This is the bottom of a watertight servo housing on a survey boat's stern; the steering shaft passes down through it to the thruster. The joint lies up to 55 mm under water. Make 100 a year.

Datum: the shaft's axis at the joint face; x aft, z up, in mm.
- Housing: 66 wide, x -48.4 to 22 at the joint. Its cavity is x -39.5 to 18.5, y ±29, corners R17. M3 threads at x -39 and 16.5, y ±27.5.
- Shaft: 12 mm, in two flanged bushes, 14 outside, 9 long, flange 20 x 1. Two lip seals, 22 x 5, keep water out.
- Coupling: rests on the upper bush's flange at z 13.
- Servo: four M3 standoffs at x -34.85 and 14.65, y ±5.
- Thruster's flange: top at z -23.5. It should touch the base before the shaft can push up on the servo.

Thrust is 45 N at z -91.

Bushes and seals need accurate, coaxial seats that stay put in water. Acetal hardly swells and machines cleanly, so the base is milled, with those seats cut in one set-up.

A 5 mm plate closes the housing; its front edge, at x -47, stops 1.4 mm short of the housing's. A spigot rises 12 mm into the cavity, and a 32 mm boss reaches down to z -23.2, leaving 0.3 mm to the thruster's flange as the upward stop.

That depth spreads the bushes in one common 14 mm bore, with centres 17.2 mm apart. The thrust acts 82 mm below the lower one: 45 x 82 / 17.2 gives about 215 N on the upper bush and 260 N on the lower, or 2.4 MPa on 12 x 9 mm. Both seals sit below, in a 22 mm seat 11 mm deep that also takes the lower bush's flange.

Round the spigot runs a groove for a 2 mm O-ring, squeezed by 22%. Chamfers lead the ring, seals and bushes in. The standoff holes are blind, 7.5 mm deep, so they open no path for water.

CAD program (CadQuery, mm):

```python
"""Housing base. The joint face is z = 0."""

import math
import cadquery as cq

CLEAR = {3: 3.4, 4: 4.5, 5: 5.5}  # clearance holes
HOUSING_W = 66
HOUSING_AFT = 22
ROOM_X, ROOM_W, ROOM_CORNER = (-39.5, 18.5), 58, 17  # from the steering axis
BASE_T, BASE_SPIGOT, SPIGOT_PLAY, BASE_FRONT, BASE_CORNER, BASE_EDGE_R = 5, 12, 0.15, -47, 4, 2
CORD_GROOVE_Z = 1.3
CORD_GROOVE_W = 2.7
CORD_GAP = 1.55
SEAL_LEAD, BUSH_LEAD, LEAD_ANGLE = 0.6, 0.4, 30  # lead-ins, a side
BASE_SCREWS = [(x, s * 27.5) for x in (-39, 16.5) for s in (-1, 1)]
LOWER_BOSS = (32, -23.2)  # diameter, and its end from the base's joint face
BUSH_OD = 14
BUSH_FLANGE_T = 1
SEAL_OD = 22
SEAL_W = 5
SEAL_COUNT = 2
SEAL_DEPTH = SEAL_COUNT * SEAL_W + BUSH_FLANGE_T  # the inner one stops on the lower bush
STANDOFF_HOLE_L = 7.5
SERVO_HOLES = [(x, y) for x in (-34.85, 14.65) for y in (-5, 5)]


def tan(degrees):
    return math.tan(math.radians(degrees))


def room_outline(shrink=0):
    return (
        cq.Sketch()
        .push([(sum(ROOM_X) / 2, 0)])
        .rect(ROOM_X[1] - ROOM_X[0] - 2 * shrink, ROOM_W - 2 * shrink)
        .reset()
        .vertices()
        .fillet(ROOM_CORNER - shrink)
    )


plate = (
    cq.Workplane("XY", origin=((BASE_FRONT + HOUSING_AFT) / 2, 0, 0))
    .rect(HOUSING_AFT - BASE_FRONT, HOUSING_W)
    .extrude(-BASE_T)
    .edges("|Z")
    .fillet(BASE_CORNER)
    .faces("<Z")
    .edges()
    .fillet(BASE_EDGE_R)
)

# The spigot, with a lead-in for its cord seal
lead = SEAL_LEAD / tan(LEAD_ANGLE)
spigot = cq.Workplane("XY").placeSketch(room_outline(SPIGOT_PLAY)).extrude(BASE_SPIGOT - lead)
spigot_lead = (
    cq.Workplane("XY")
    .workplane(offset=BASE_SPIGOT - lead)
    .placeSketch(room_outline(SPIGOT_PLAY))
    .extrude(lead, taper=LEAD_ANGLE)
)

groove_plane = cq.Workplane("XY").workplane(offset=CORD_GROOVE_Z)
groove = (
    groove_plane.placeSketch(room_outline())
    .extrude(CORD_GROOVE_W)
    .cut(groove_plane.placeSketch(room_outline(CORD_GAP)).extrude(CORD_GROOVE_W))
)

boss = cq.Workplane("XY").circle(LOWER_BOSS[0] / 2).extrude(LOWER_BOSS[1])

# Seal bore from below, then one H7 bore for both bushes
seal_r, bush_r = SEAL_OD / 2, BUSH_OD / 2
bottom, shoulder = LOWER_BOSS[1], LOWER_BOSS[1] + SEAL_DEPTH
bush_lead = BUSH_LEAD / tan(LEAD_ANGLE)
bore = (
    cq.Workplane("XZ")
    .polyline(
        [
            (0, bottom),
            (seal_r + SEAL_LEAD, bottom),
            (seal_r, bottom + lead),
            (seal_r, shoulder),
            (bush_r + BUSH_LEAD, shoulder),
            (bush_r, shoulder + bush_lead),
            (bush_r, BASE_SPIGOT - bush_lead),
            (bush_r + BUSH_LEAD, BASE_SPIGOT),
            (0, BASE_SPIGOT),
        ]
    )
    .close()
    .revolve(360, (0, 0, 0), (0, 1, 0))
)

base = (
    plate.union(spigot)
    .union(spigot_lead)
    .cut(groove)
    .union(boss)
    .cut(bore)
    .copyWorkplane(cq.Workplane("XY"))
    .pushPoints(BASE_SCREWS)
    .hole(CLEAR[3], BASE_T)
    .copyWorkplane(cq.Workplane("XY", origin=(0, 0, BASE_SPIGOT)))
    .pushPoints(SERVO_HOLES)
    .hole(3, STANDOFF_HOLE_L)  # M3
)

result = base
```
